A welding torch hangs from a robot on a short chain of adjustable pivots. Two of these pieces form the chain's middle, so one end must also fit the other end. The angles are set with a spanner and must then stay put.

- Upper neighbour: a fork with a slot 8 mm wide and 19 mm deep behind the pivot, cheeks rounded to 15 mm radius, 8.5 mm holes for an M8 screw.
- Lower neighbour: a tongue 7.9 mm thick, rounded to at most 15 mm radius, with an 8.5 mm hole.
- Distance between pivots: 55 to 70 mm.
- Load: 49 N in any direction at the torch, up to 185 mm from the upper pivot with the chain set straight.
- Surroundings: spatter, heat from the arc, dust.
- Number: 4,000 a year.

Since the pieces chain together, each has a tongue at one end and a fork at the other. The tongue is 7.9 mm thick and the slot 8 mm, so the M8 screw closes the cheeks on it after 0.1 mm. With 10 kN in the screw, two faces hold about 2 x 0.15 x 10 x 8 = 24 Nm, against 49 x 0.185 = 9.1 Nm from the load.

The weakest place is the tongue's neck, 20 x 7.9 mm. Bent sideways by the full 9.1 Nm it sees 44 MPa, which is little for 7075-T6. The hard alloy is there for the clamped faces, which are set again and again.

Pivots are 62 mm apart. The tongue widens at 45° from 20 mm behind its pivot, clear of the neighbour's rounded cheeks. The fork is 22 mm wide with 7 mm cheeks.

All of it can be milled from bar: one outline, two cheeks and a straight slot.

CAD program (CadQuery, mm):

```python
"""Bracket link. Tongue at the origin, fork at +x."""

import cadquery as cq

CLEARANCE = {2.5: 2.7, 3: 3.4, 4: 4.5, 5: 5.5, 6: 6.6, 8: 8.5, 10: 10.5}
KNUCKLE_R, TONGUE_T, FORK_DEPTH, PIVOT_SCREW = 15, 8, 19, 8
TONGUE_HALF = TONGUE_T / 2 - 0.05
LINK_L, LINK_W, LINK_H, LINK_WAIST = 62, 22, 20, 20

pivots = [(0, 0), (LINK_L, 0)]

knuckles = (
    cq.Workplane("XY")
    .workplane(offset=-LINK_W / 2)
    .pushPoints(pivots)
    .circle(KNUCKLE_R)
    .extrude(LINK_W)
)

# the tongue's cheeks
cheek = (
    cq.Workplane("XZ")
    .polyline([
        (-LINK_L, TONGUE_HALF),
        (LINK_WAIST, TONGUE_HALF),
        (LINK_WAIST + LINK_W, TONGUE_HALF + LINK_W),
        (-LINK_L, TONGUE_HALF + LINK_W),
    ])
    .close()
    .extrude(LINK_H, both=True)
)

fork_slot = (
    cq.Workplane("XY")
    .box(LINK_L, LINK_L, TONGUE_T, centered=(False, True, True))
    .translate((LINK_L - FORK_DEPTH, 0, 0))
)

piece = (
    cq.Workplane("XY")
    .box(LINK_L, LINK_H, LINK_W, centered=(False, True, True))
    .union(knuckles)
    .edges("|Z")
    .filter(lambda e: 0 < e.Center().x < LINK_L)
    .fillet(5.5)
    .cut(cheek)
    .cut(cheek.mirror("XY"))
    .cut(fork_slot)
    .faces(">Z")
    .workplane(origin=(0, 0, 0))
    .pushPoints(pivots)
    .hole(CLEARANCE[PIVOT_SCREW])
)

result = piece
```
